Between a robot's roll spindle and its wrist sits a hollow link that houses two servo motors. 2,000 are needed a year.

X runs forward along the roll axis from the spindle's face; sizes in mm.
- Spindle at X 0: pilot 90, 4 long; eight M6 screws on 126.
- Wrist nose at X 294: M6 screws at (Y, Z) = (−16, ±64) and (−104, ±53); 6 mm dowels at (−2, ±67).
- Motors: fixed to the nose, reaching back to X 152, 60 square, centred on Y −62.5, Z ±31. Their plugs stand at X 166 and 210 and reach Y −114. A fitter must get at all four with the arm assembled.
- A 53 mm pipe runs along the axis. The plugs' four leads, 5 and 6 thick, come in beside it through the spindle's bore of 76.
- Loads at X 0: 1,000 N m of bending, 190 N m of twist.
- Dust stays out. Low mass matters. Castings cannot be age-hardened.

A closed tube carries bending and twist with little metal, so the link is an A356 shell with 5 mm walls, die cast round one sand core. At the rear it is about 152 across: 1,000 N m over π × 73.5² × 5 = 85 cm³ gives 12 MPa, modest for metal used as cast.

Toward the front it swells on the motors' side to Y −124, while the other side stays near 78. A hatch of 112 x 88 in that side spans X 145 to 257, so both rows of plugs show. Its face is milled at Y −126, with a rebate 1.4 deep for a gasket.

The rear wall is 20 thick and takes M6 threads. At 7 N m each screw clamps 7 / (0.2 × 0.006) = 5.8 kN. The bending pulls at most 4 × 1,000 / (8 × 0.126) = 4.0 kN, so the joint stays shut. The front screws and dowels get bosses on the inside of the wall.

Ten screw holes open into the motor bay: the eight at the rear, drilled 20.5 deep, and the hatch's front two, which lie outside its gasket where the wall is only about 9 thick. Their screws go in with thread lock, which fills the threads and keeps dust out. It is of medium strength, so that a fitter can still undo the hatch with a hand key, and the hatch's front two screws get it afresh each time they go back in.

CAD program (CadQuery, mm):

```python
"""Forearm. X counts from a point 292 behind the spindle's face, so the brief's X 0 is X 292 (TUBE_REAR) here."""

import math
import cadquery as cq

PITCH = {5: 0.8, 6: 1}
CLEAR = {6: 6.6}
LEAD_IN = 0.5
DRILL_POINT = 140
LINK_THREAD = 18  # depth of the M6 threads that join the aluminium links


def inward(corners):
    """The inward normal of each edge of a polygon."""
    points = [cq.Vector(c[0], c[1], 0) for c in corners]
    edges = list(zip(points, points[1:] + points[:1]))
    hand = math.copysign(1, sum(a.cross(b).z for a, b in edges))
    return [cq.Vector(0, 0, hand).cross((b - a).normalized()) for a, b in edges], hand


def rounded(corners, inset=0.0):
    """Each corner (u, v, radius) as one point, or as start, middle and end of its arc; inset moves the edges in."""
    normals, hand = inward(corners)
    out = []
    for k, (u, v, radius) in enumerate(corners):
        a, b = normals[k - 1], normals[k]
        mitre = (a + b) * (1 / (1 + a.dot(b)))
        corner = cq.Vector(u, v, 0) + mitre * inset
        convex = math.copysign(1, a.cross(b).z * hand)
        r = convex * max(radius - convex * inset, 1)
        arc = [corner + (mitre - n) * r for n in (a, (a + b).normalized(), b)]
        out.append([(p.x, p.y) for p in (arc if radius else [corner])])
    return out


def outline(level, corners, inset=0.0):
    """The wire of a polygon with round corners, square to X."""
    turns = [[cq.Vector(level, y, z) for y, z in turn] for turn in rounded(corners, inset)]
    edges = []
    for turn, following in zip(turns, turns[1:] + turns[:1]):
        if len(turn) == 3:
            edges.append(cq.Edge.makeThreePointArc(*turn))
        edges.append(cq.Edge.makeLine(turn[-1], following[0]))
    return cq.Wire.assembleEdges(edges)


def lofted(rows, inset=0.0):
    """A solid through rows of (level, corners)."""
    return cq.Workplane(obj=cq.Solid.makeLoft([outline(x, corners, inset) for x, corners in rows]))


def drum(at, steps):
    """Solids of revolution through steps of (diameter, depth), at each point of a workplane."""
    rim = [(0, steps[0][1]), *steps, (0, steps[-1][1])]
    profile = [(d / 2, -depth) for d, depth in dict.fromkeys(rim)]
    solid = (
        cq.Workplane("XZ")
        .polyline(profile)
        .close()
        .revolve(360, (0, 0), (0, 1))
        .rotate((0, 0, 0), (0, 0, 1), 101)
        .val()
    )
    return at.eachpoint(lambda loc: solid.moved(loc), True)


def point_length(d, angle=DRILL_POINT):
    return d / 2 / math.tan(math.radians(angle / 2))


def drilled(at, d, depth, angle=DRILL_POINT):
    return drum(at, [(d, 0), (d, depth), (0, depth + point_length(d, angle))])


def stepped(at, d, depth, raw, deep):
    """A thread or a reamed hole, with the drilled hole that goes past it."""
    return drum(at, [(d, 0), (d, depth), (raw, depth), (raw, deep), (0, deep + point_length(raw))])


def tapped(at, d, depth):
    return stepped(at, d, depth, round(d - PITCH[d] + 0.01, 1), depth + 2 * PITCH[d] + 0.5)


def reamed(at, d, depth):
    return stepped(at, d, depth, round(d - 0.21, 1), depth + 1)


GASKET_REBATE = 1.4

TUBE_REAR = 292
TUBE_FRONT = 586
TUBE_WALL = 5
NOSE_BOLTS = [(-16, 64), (-16, -64), (-104, 53), (-104, -53)]
NOSE_DOWELS = [(-2, 67), (-2, -67)]
HATCH_AT, HATCH_FACE, HATCH_MOUTH, HATCH_SIZE = (493, 0), -126, (112, 88), (146, 104)  # all four plugs of the wrist motors stand in it
HATCH_GASKET_SIZE = (HATCH_MOUTH[0] + 12, HATCH_MOUTH[1] + 12)

# Each workplane faces out of the part
rear = cq.Workplane(cq.Plane((TUBE_REAR, 0, 0), (0, 1, 0), (-1, 0, 0)))
front = cq.Workplane("YZ", origin=(TUBE_FRONT, 0, 0))
hatch = cq.Workplane("XZ", origin=(HATCH_AT[0], HATCH_FACE, HATCH_AT[1]))


def d_section(near, far, near_high, far_high, near_round, far_round):
    """A section of forearm or wrist, symmetric about the parting."""
    half = [(near - 0.03 * near_high, near_high, near_round), (far + 0.03 * far_high, far_high, far_round)]
    return [(near, 0, 0), *half, (far, 0, 0), *[(y, -z, r) for y, z, r in half[::-1]]]


TUBE_ROWS = [(x, d_section(*sizes)) for x, *sizes in (
    (284, 76, -77, 76, 75, 70, 68), (345, 80, -93, 82, 76, 75, 58), (406, 80, -109, 85, 72, 76, 46),
    (468, 80, -118, 85, 69, 76, 39), (530, 79, -122, 84, 68, 75, 36), (592, 78, -124, 83, 68, 74, 34))]


def hatch_block(long, high, draft):
    """A block from the hatch face into the motor bay, with draft on its ends from the parting on Z = 0."""
    return (
        hatch.polyline([
            (long, 0), (long - draft, high), (draft - long, high),
            (-long, 0), (draft - long, -high), (long - draft, -high),
        ])
        .close()
        .extrude(HATCH_FACE + 80)
    )


def nose_print(y, z, d):
    """A pad with round ends, from a nose hole out through the wall."""
    outward = (y - 14, z * 1.26) if y < -90 else (y, z * 1.3)
    dy, dz = outward[0] - y, outward[1] - z
    return (
        cq.Workplane("YZ")
        .rect(math.hypot(dy, dz) + d, d)
        .extrude(38)
        .edges("|X")
        .fillet(0.45 * d)
        .rotate((0, 0, 0), (1, 0, 0), math.degrees(math.atan2(dz, dy)))
        .translate((TUBE_FRONT - 24, y + dy / 2, z + dz / 2))
    )


# The skin, trimmed to the spindle face and the nose face
forearm = (
    lofted(TUBE_ROWS)
    .union(drum(rear.pushPoints([(68, 0)]), [(34, -12), (33, 42), (28, 52), (14, 60)]))
    .union(hatch_block(HATCH_SIZE[0] / 2 + 3, HATCH_SIZE[1] / 2 + 2, 2))
    .intersect(cq.Workplane("YZ", origin=(TUBE_REAR, 0, 0)).rect(400, 400).extrude(TUBE_FRONT - TUBE_REAR))
)

# The motor bay, with its prints
room = lofted(TUBE_ROWS, TUBE_WALL).intersect(
    cq.Workplane("YZ", origin=(TUBE_REAR + 20, 0, 0)).rect(400, 400).extrude(400)
)
for (y, z), d in [*[(at, 17) for at in NOSE_BOLTS], *[(at, 14) for at in NOSE_DOWELS]]:
    room = room.cut(nose_print(y, z, d))
room = room.union(drum(rear, [(78, 0), (78, 28)]))
room = room.union(hatch_block(HATCH_MOUTH[0] / 2, HATCH_MOUTH[1] / 2, HATCH_MOUTH[1] / 2 / 25))

forearm = forearm.cut(room)

# The spindle threads and the hatch's front two open into the motor bay: their screws get medium-strength thread lock, which keeps dust out
FOREARM_CUTS = [
    # clamping holes
    drilled(rear.polarArray(54, 0, 360, 4), 12, 6, 118),
    drilled(rear.polarArray(54, 0, 360, 4), CLEAR[6], 21),
    # nose threads and dowel holes
    tapped(front.pushPoints(NOSE_BOLTS), 6, LINK_THREAD),
    reamed(front.pushPoints(NOSE_DOWELS), 6, 9),
    # spindle pilot and threads
    drum(rear, [(90 + 2 * LEAD_IN, 0), (90, LEAD_IN), (90, 5)]),
    tapped(rear.polarArray(63, 22.5, 360, 8), 6, LINK_THREAD),
    # gasket rebate
    hatch.rect(HATCH_GASKET_SIZE[0] + 1, HATCH_GASKET_SIZE[1] + 1).extrude(-GASKET_REBATE).edges("|Y").fillet(9),
    # hatch threads
    tapped(hatch.rarray(135, 64, 2, 2), 5, 13),
    # zero mark
    cq.Workplane("XZ", origin=(TUBE_REAR + 5, -82, 0)).circle(1.5).extrude(-3.5),
]
for tool in FOREARM_CUTS:
    forearm = forearm.cut(tool)

result = forearm
```
